Inside a robot's hand, two parallel shafts 100 mm apart have to turn at the same speed in opposite directions. Each carries one of these gears, and the two mesh. Heights count from the outer face of each shaft's ball bearing.
- Shaft: involute spline, module 0.8, 19 teeth, 20° pressure angle, 16.8 mm over its tips, from 11 to 22.5; between it and the bearing the shaft is a 13 mm neck. A 22 mm washer and an M6 screw in its end clamp the gear against the bearing's inner ring, 20 mm bore.
- A keeper plate with a 44 mm hole lies round the shaft, and its screw heads reach 9.
- The case leaves Ø110 round each shaft; its cover is at 30.
- 15 N m peak at up to 3,510 rpm, in grease. Play shows at the tool.
- 6,000 a year.

Equal speed at 100 mm centres means a pitch diameter of 100 mm. I take module 2 and 50 teeth; the 104 mm tip circle clears the case by 3 mm. The load is only 15 / 0.05 = 300 N, so a 12 mm face is plenty.

The toothed disc has to stand outside the keeper's screw heads, yet the gear must be clamped on the bearing. So a 28 mm hub reaches back through the keeper plate to the inner ring, and the disc starts at 11, 2 mm clear of the heads. The gear ends at 23, half a millimetre past the shaft, so the washer presses on the gear and not on the shaft's end.

At 18 m/s the flanks need to be hard and true: 16MnCr5, turned from bar, spline broached, teeth hobbed, case-hardened, then honed. The hub's face is ground, because it squares the gear to its shaft.

The model, in FreeCAD:

```python
"""Cross gear. The bearing's outer face, from which the brief counts heights, lies at z = 83."""

import math

import FreeCAD as App
import Part
from FreeCAD import Vector

Z = Vector(0, 0, 1)
LEAD_IN = 0.5  # chamfer on the exposed corners of hub, disc and bore


def evenly(count, first=0.0):
    return tuple(first + 360 * k / count for k in range(count))


CROSS_WHEEL = (2, 50)
BACKLASH = 0.2
SPLINES = {"J4": (0.8, 54), "J5": (0.8, 34), "J6": (0.8, 19)}  # involute, centred on the flanks
HUB_SPLINE = SPLINES["J6"]
BEARINGS = {"6002": (15, 32, 9), "6904": (20, 37, 9), "6907": (35, 55, 10), "6010": (50, 80, 16), "6208": (40, 80, 18), "6004": (20, 42, 12), "6204": (20, 47, 14), "6304": (20, 52, 15), "6816": (80, 100, 10)}
CROSS_BEARINGS = (34, 68)
CASE_FLOOR = 92


def polar(radius, angle):
    return Vector(radius * math.cos(math.radians(angle)), radius * math.sin(math.radians(angle)), 0)


def turned(profile, seam=0):
    """A profile of (radius, height) revolved about the z axis, with its seam at an angle."""
    points = [polar(r, seam) + Z * z for r, z in profile]
    return Part.Face(Part.makePolygon(points + points[:1])).revolve(Vector(), Z, 360)


KEEPER_Y = CROSS_BEARINGS[1] + BEARINGS["6304"][2]


def steps(z, *lengths, bore=False):
    """The line through (diameter, end) steps from z on, with a lead-in on each exposed corner."""
    side, line = -1 if bore else 1, []
    sizes = [None, *(d for d, _ in lengths), None]
    for (d, end), before, after in zip(lengths, sizes, sizes[2:]):
        first, last = (other is None or side * (d - other) > 3 * LEAD_IN for other in (before, after))
        line += [(d / 2 - side * LEAD_IN, z), (d / 2, z + LEAD_IN)] if first else [(d / 2, z)]
        line += [(d / 2, end - LEAD_IN), (d / 2 - side * LEAD_IN, end)] if last else [(d / 2, end)]
        z = end
    return line


def bores(z, *lengths):
    return steps(z, *lengths, bore=True)


def tip_d(gear):
    return round(gear[0] * (gear[1] + 2), 2)


def root_d(gear):
    return round(gear[0] * (gear[1] - 2.5), 2)


def half_gap(module, teeth, radius, thinned):
    """Half the angle of a 20 degree involute tooth space at a radius, in degrees."""
    involute = lambda a: math.tan(a) - a
    pressure, pitch_r = math.radians(20), module * teeth / 2
    return math.degrees(math.pi / 2 / teeth + thinned / 2 / pitch_r - involute(pressure) + involute(math.acos(min(pitch_r * math.cos(pressure) / radius, 1))))


def tooth_space(gear, thinned):
    module, teeth = gear
    root, tip = root_d(gear) / 2, tip_d(gear) / 2 + 0.2
    start = max(root, module * teeth / 2 * math.cos(math.radians(20)))
    flank = [polar(r, 180 / teeth + side * half_gap(module, teeth, r, thinned)) for side in (-1, 1) for r in (root, start, start + 0.4 * (tip - start), tip)]
    floor = [flank[5], flank[4], flank[0], flank[1]] if start > root else [flank[4], flank[0]]
    edges = [
        Part.Arc(flank[1], flank[2], flank[3]).toShape(),
        Part.LineSegment(flank[3], flank[7]).toShape(),
        Part.Arc(flank[7], flank[6], flank[5]).toShape(),
    ]
    edges += [Part.LineSegment(a, b).toShape() for a, b in zip(floor, floor[1:])]
    return Part.Face(Part.Wire(edges))


def tooth_spaces(gear, z0, z1, thinned=BACKLASH / 2):
    one = tooth_space(gear, thinned).translated(Z * z0).extrude(Z * (z1 - z0))
    return [one.rotated(Vector(), Z, a) for a in evenly(gear[1])]


def socket_d(spline):
    return round(spline[0] * (spline[1] - 1.5))


def socket(spline, z0, z1):
    core = Part.makeCylinder(tip_d(spline) / 2 + 0.1, z1 - z0, Z * z0)
    core = core.rotated(Vector(), Z, 180 / spline[1])  # seam in a tooth space
    return core.cut(tooth_spaces(spline, z0, z1, 0))


CROSS_GEAR_Z = (CASE_FLOOR + 2, CASE_FLOOR + 14)
CROSS_GEAR = steps(KEEPER_Y, (28, CROSS_GEAR_Z[0]), (tip_d(CROSS_WHEEL), CROSS_GEAR_Z[1])) + bores(KEEPER_Y, (socket_d(HUB_SPLINE), CROSS_GEAR_Z[1]))[::-1]

gear = turned(CROSS_GEAR, seam=180 / CROSS_WHEEL[1])  # seam in a tooth space
gear = gear.cut(tooth_spaces(CROSS_WHEEL, *CROSS_GEAR_Z))
gear = gear.cut(socket(HUB_SPLINE, KEEPER_Y, CROSS_GEAR_Z[1]))

result = gear
Part.show(result)
```
